- One of four legs under a 58 kg spraying drone; this hand is used twice, so 600 a year.
- Datum: body centre, z up, nose toward −y; the floor is at z −645.
- Top: an upright socket at (108.2, −131.5), bore 25.2, from z −32 down to −78. M5 bolts cross it along x at z −48 and −68.
- Foot: a tee on the skid, which runs along y. Its centre is at (299, −382, −628), and its 25.1 bore leans 20.7° inward going up. The leg may start 15.5 mm from the skid's axis. An M4 bolt crosses the branch 36 mm up, square to the skid.
- A folded arm hangs ahead of the foot, reaching 36 mm inward from an upright line through (264, −458).
- Turned half round, the same part stands at the rear. The arm there hangs in the same place relative to the leg, but carries a nozzle that points level from that line toward the body's axis at z −545 and reaches 226 mm. Beside the leg it is 21 mm across; its valve, 34 mm across, passes the leg as the arm swings down.
- The tank's flank lies inward of the front leg. Its front edge slopes from (118, −190, −200) to (165, −208, −318).
- Design load: 427 N upward at the skid, in a 3 g landing on all four feet.
- Mud, crop chemicals and rinsing.

Socket and skid are fixed and lie 315 mm apart in plan, so the load bends the leg: 427 N × 0.315 m = 135 N m at the socket's mouth. A 25 by 2 mm tube in 6061-T6 has a section modulus of 770 mm³, which gives 175 MPa against a yield of about 275. The skid ties the foot fore and aft, so the true figure should be lower.

One bent tube needs no joints between socket and skid. It runs upright to z −119, splays out to (262, −382, −530), then turns into the tee's line. Both bends have a 50 mm centre-line radius, so one former makes them. T6 would crack at that radius, so the tube is bent in T4 and aged afterwards. The first starts about 25 mm below the socket and the second ends above the tee, so both fittings grip straight tube. The hanging arm stays about 30 mm clear at the front. At the rear its nozzle hangs about 16 mm from the leg, and the nozzle's valve passes about 8 mm off as the arm swings. The front leg clears the tank's flank by about 6 mm.

Two 5.1 mm holes and one of 4.1 take the cross bolts.

The part in build123d (millimetres):

```python
"""Right leg."""

import math
from functools import cache
from build123d import *

ARM_HEIGHT = 645  # arm plane over the floor
PLATE_T = 2
STUB_H = 50
ROOT_SCREW_X = (120, 144, 168)
LEG_D, LEG_WALL, LEG_BEND_R = 25, 2, 50
LEG_ON_ARM = (ROOT_SCREW_X[2], 28)
LEG_X, LEG_Y = (LEG_ON_ARM[0] / 2 + LEG_ON_ARM[1] * math.sqrt(3) / 2, LEG_ON_ARM[1] / 2 - LEG_ON_ARM[0] * math.sqrt(3) / 2)
LEG_KNEE_Z, LEG_ANKLE = -119, (262, -382, -530)
SKID_X = 299
SKID_CAP_D = 34
SKID_Z = SKID_CAP_D / 2 - ARM_HEIGHT
TEE_BOLT = 36
SOCKET_FLANGE_T = 5
SOCKET_BOLT_Z = (-48, -68)
X, Y, Z = Vector(1, 0, 0), Vector(0, 1, 0), Vector(0, 0, 1)


def rod(d, at, along, length, mode=Mode.ADD):
    """A round boss on the piece in hand."""
    add(Solid.make_cylinder(d / 2, length, Plane(at, z_dir=along)), mode=mode)


def bore(d, at, along, depth):
    rod(d, at, along, depth, Mode.SUBTRACT)


UNDERSIDE = -STUB_H / 2 - PLATE_T
LEG_TOP = UNDERSIDE - SOCKET_FLANGE_T


def leg_corners(hand):
    """The centre line of the front right (1) or front left (-1) leg, as seen from ahead of the nose."""
    ankle, skid = Vector(LEG_ANKLE), Vector(SKID_X, LEG_ANKLE[1], SKID_Z)
    foot = skid + (ankle - skid).normalized() * (LEG_D / 2 + 3)
    return [Vector(hand * p.X, p.Y, p.Z) for p in (Vector(LEG_X, LEG_Y, LEG_TOP), Vector(LEG_X, LEG_Y, LEG_KNEE_Z), ankle, foot)]


def tee_plane(hand):
    """On the skid's axis, z up the leg."""
    *_, ankle, foot = leg_corners(hand)
    return Plane((hand * SKID_X, LEG_ANKLE[1], SKID_Z), x_dir=Y, z_dir=ankle - foot)


def leg_holes(hand):
    tee = tee_plane(hand)
    return ([(5.1, Vector(hand * LEG_X + LEG_D / 2, LEG_Y, z), -X) for z in SOCKET_BOLT_Z]
            + [(4.1, tee.from_local_coords((0, LEG_D / 2, TEE_BOLT)), -tee.y_dir)])


def leg(hand):
    corners = leg_corners(hand)
    with BuildPart() as tube:
        with BuildLine():
            FilletPolyline(*corners, radius=LEG_BEND_R)
        with BuildSketch(Plane(corners[0], z_dir=-Z)):
            Circle(LEG_D / 2)
            Circle(LEG_D / 2 - LEG_WALL, mode=Mode.SUBTRACT)
        sweep()
        for d, at, along in leg_holes(hand):
            bore(d, at - along, along, LEG_D + 2)
    return tube.part


@cache
def make_right_leg():
    return leg(1)


result = make_right_leg()
```
